Two lanes of a belt conveyor stand 90 mm apart, with moulded sprues up to 70 mm wide hanging between them, and this part closes the T-slot in the side profile that faces the gap. The slot's mouth is 8.2 mm wide between lips 2.2 mm thick, it widens to 16.5 mm behind them, and it must be covered from 90 to 3,245 mm from the profile's drive end; six M5 screws sit in it, with their heads 4 mm below the face, each in a round pocket of 10 mm that cuts through the lips. Fitters press the part in by hand and pull it out again to reach the screws, the air is warm and dusty, and 80 are needed a year.

The slot needs a long cover that snaps in without tools and hardly narrows the gap. One constant section does this, so it is extruded in PVC, which flexes enough to snap, and cut to 3,155 mm.

- **Cover:** 12 mm wide, so it still laps 1 mm over each side of the 10 mm screw pockets. At 0.8 mm thick it leaves the sprue almost the whole gap.
- **Legs:** two, 0.7 mm thick, with their outer faces 8.2 mm apart to fill the mouth. They are 3.8 mm long and so end 0.2 mm above the screw heads.
- **Barbs:** each leg catches 0.3 mm behind its lip. The holding flank slopes at 45 degrees, so a pull cams the legs inward and the strip peels out. Below the barbs the legs taper to 8.0 mm across, which lets them find the mouth.

The model, in CadQuery:

```python
"""Inner strip.

x = 0 lies on the profile's face, with the legs toward +x; y = 0 is the strip's end that lies 90 mm from the profile's drive end.
STRIP_Y0 and PROFILE_END count from the conveyor's nose, 85 mm before the profile's drive end.
"""

import cadquery as cq

CENTRES = 3300
CAP_L = 85
TAKE_UP_IN = 55
DRUM_Y = CAP_L
IDLER_Y = CAP_L + CENTRES
PROFILE_END = IDLER_Y - TAKE_UP_IN  # with the idler run in to here, the endless belt passes over the profile and both drums
SLOT_MOUTH = 8.2
SLOT_LIP = 2.2
STRIP_W, STRIP_T = 12, 0.8
STRIP_LEG_L, STRIP_LEG_T, STRIP_BARB, STRIP_ENTRY = 3.8, 0.7, 0.3, 0.1
HOLDER_TAIL = 90
STRIP_Y0 = DRUM_Y + HOLDER_TAIL


def both_sides(half):
    """The points of a half outline, and their mirror images."""
    return [*half, *[(-side, depth) for side, depth in reversed(half)]]


length = PROFILE_END - STRIP_Y0

leg = SLOT_MOUTH / 2
half = [(STRIP_W / 2 - 0.5, -STRIP_T), (STRIP_W / 2, 0), (leg, 0), (leg, SLOT_LIP), (leg + STRIP_BARB, SLOT_LIP + STRIP_BARB),
        (leg - STRIP_ENTRY, STRIP_LEG_L), (leg - STRIP_LEG_T, STRIP_LEG_L), (leg - STRIP_LEG_T, 0)]

result = (
    cq.Workplane("XZ")
    .polyline([(depth, side) for side, depth in both_sides(half)])
    .close()
    .extrude(-length)
)
```
